- Plug-in root for the long spine of a three-wheeled sprayer. It lets the spine come off the crossbar.
- Datum: the crossbar's axis. The bar is 35 mm square, and its rear face stands 17.5 mm from the axis.
- The spine rises 2.5 degrees to the rear. It is a 35 mm square tube with a 31 mm bore, and starts 45 mm from the datum.
- The spine's lower wall has two 9 mm holes, at 100 and 145 mm, for M8 screws from below.
- An 8.5 mm cross hole at 76 mm in the spine must stay open right through.
- Worst load: 860 N m of bending at the crossbar, when both wheels pull at their peak.
- One per machine, 25 a year.

Bending decides this piece. A solid 30 mm square bar with 3 mm corners has a section modulus of 4,394 mm³, so 860 N m gives 196 MPa at the crossbar. S355 carries that with margin, where S235 would be close to yield. The bar also leaves 0.5 mm a side in the spine's bore, enough to slide on after painting.

It runs to 165 mm, which puts 120 mm of it inside the spine. The front end is sawn 2.5 degrees off square, so that it sits flat on the crossbar for welding while the spine rises.

The two M8 holes are tapped right through the solid bar, so no nut is needed inside the tube. Tightening draws the spine's lower wall against the stub and takes out the play. The 10 mm cross hole at 76 mm lies at mid-height, where it costs almost no bending strength: less than 4% of the section modulus. A hole of 8.5 mm would miss its mate by 0.5 mm, because the screws leave the stub's axis that much below the spine's, and only 8 mm would stay open. At 10 mm it clears the spine's hole all round.

The part in OpenSCAD (millimetres):

```openscad
// Spine stub. x runs from the crossbar's axis up the spine's slope; z = 0 is the stub's own axis, 0.5 below the spine's.

$fn = 96;

TUBE_35 = [35, 2, 4];
BAR = TUBE_35[0] / 2;
SPINE_RISE = 2.5;
STUB_SIDE = 30;
STUB_R = 3;
STUB_END = 165;
STUB_SCREWS = [100, 145];
SPINE_HOLE_X = 76;
STUB_START = BAR / cos(SPINE_RISE);

// Square bar along x; the bevel moves its first cut along x by tan(bevel) times z.
module square_bar(side, r, start, end, start_bevel = 0) {
    difference() {
        translate([start - side, 0, 0])
            rotate([90, 0, 90])
                linear_extrude(end - start + side)
                    offset(r = r)
                        square(side - 2 * r, center = true);
        translate([start, 0, 0])
            rotate([0, start_bevel, 0])
                translate([-2 * side, -side, -side])
                    cube(2 * side);
    }
}

difference() {
    square_bar(STUB_SIDE, STUB_R, STUB_START, STUB_END, SPINE_RISE);

    // M8
    for (x = STUB_SCREWS)
        translate([x, 0, 0])
            cylinder(d = 8, h = STUB_SIDE + 2, center = true);

    // clears the spine's hole of 8.5, which lies 0.5 higher
    translate([SPINE_HOLE_X, 0, 0])
        rotate([90, 0, 0])
            cylinder(d = 10, h = STUB_SIDE + 2, center = true);
}
```
